Three things can open this circuit breaker, and all of them push one paddle that turns the trip half-shaft by up to 20°. From that shaft's axis and the breaker's middle plane: the paddle sits on a flat 3.5 mm behind the axis, 9 to 24 mm left; the opening button pushes rearward 17.7 mm left and 21.5 mm below, with 25 N; two 3 mm rods push forward 46 mm above, at the middle plane and 24.5 mm left, starting 5.8 mm behind the axis, against at most an estimated 14 N; a return spring pulls rearward 21 mm left and 8 mm above, until the paddle rests on a round neck whose front is 5.5 mm behind the axis, 16 mm above. The left frame's inner face is 25 mm left and ends 28 mm above, and another lever reaches to 7.7 mm left between 11 and 27 mm above; 4,000 a year.

All three pushes can meet one flat plate, because the button works below the axis and the rods above it, so they turn the shaft the same way. A flat outline in DC01 sheet is cut by laser without any bend, then zinc-plated.

The thickness is 2 mm. It fills the step from the flat at 3.5 mm to the neck at 5.5 mm, so the resting paddle sets the half-shaft's angle. It also leaves 0.3 mm before the rods.

The leg is 14.4 mm wide and runs between the frame and the other lever, 1.3 and 1.6 mm clear of them. Only 6 mm above the frame's top does it begin to widen into a head of 32.5 mm, which reaches both rods.

Two M3 screws hold it, and a 2 mm hole takes the spring. Beside that hole, 14 N gives 14 x 38 / 8.3 = 64 MPa, which mild sheet carries easily.

The model, in FreeCAD:

```python
"""Trip paddle. The button pushes its foot, the shunt release and the actuator its head.

x runs to the right from the breaker's middle plane, y to the rear from the half-shaft's flat, z up from the breaker's feet:
the half-shaft's axis lies at y = -3.5, z = 172. Of TRIP_SHAFT and TRIP_PADDLE_PEG only z is used; their first number is
the depth behind the cover's face, not an x.
"""

import math

import FreeCAD as App
import Part
from FreeCAD import Vector

TRIP_SHAFT = Vector(10, 0, 172)
PADDLE_T = 2
PADDLE_SCREWS = {-1: (-13, -20), 1: (-4, 4)}
TRIP_PADDLE_PEG = Vector(37, 0, 180)
PADDLE_SPRING_X = {-1: -21, 1: 5}
COIL_Z = 218
BUTTON_Z = 150.5


def outline(*corners):
    """A face through corners (x, z, r), each rounded."""
    points = [Vector(x, 0, z) for x, z, r in corners]
    arcs = []
    for i, p in enumerate(points):
        r = corners[i][2]
        a = (points[i - 1] - p).normalize()
        b = (points[(i + 1) % len(points)] - p).normalize()
        half = a.getAngle(b) / 2
        t = r / math.tan(half)
        middle = p + (a + b).normalize() * (r / math.sin(half) - r)
        arcs.append((p + a * t, middle, p + b * t))
    edges = []
    for i, arc in enumerate(arcs):
        edges.append(Part.LineSegment(arcs[i - 1][2], arc[0]).toShape())
        edges.append(Part.Arc(*arc).toShape())
    return Part.Face(Part.Wire(edges))


def holes(plate, d, *places):
    """Round holes through the plate at places (x, z)."""
    for x, z in places:
        plate = plate.cut(Part.makeCylinder(d / 2, PADDLE_T + 2, Vector(x, -1, z), Vector(0, 1, 0)))
    return plate


def paddle(hand, shaft, hook, *corners):
    """A plate in (x, z), screwed to a half-shaft."""
    part = outline(*[(hand * x, z, r) for x, z, r in corners]).extrude(Vector(0, PADDLE_T, 0))
    part = holes(part, 3.4, *[(x, shaft.z) for x in PADDLE_SCREWS[hand]])
    return holes(part, 2, (PADDLE_SPRING_X[hand], hook.z))


result = paddle(
    -1, TRIP_SHAFT, TRIP_PADDLE_PEG,
    (23.7, BUTTON_Z - 6, 2), (9.3, BUTTON_Z - 6, 2),
    (9.3, COIL_Z - 9, 3), (-3.5, COIL_Z - 5, 2),
    (-3.5, COIL_Z + 1, 2), (29, COIL_Z + 1, 2),
    (29, COIL_Z - 7, 2), (23.7, COIL_Z - 12, 2),
)
Part.show(result)
```
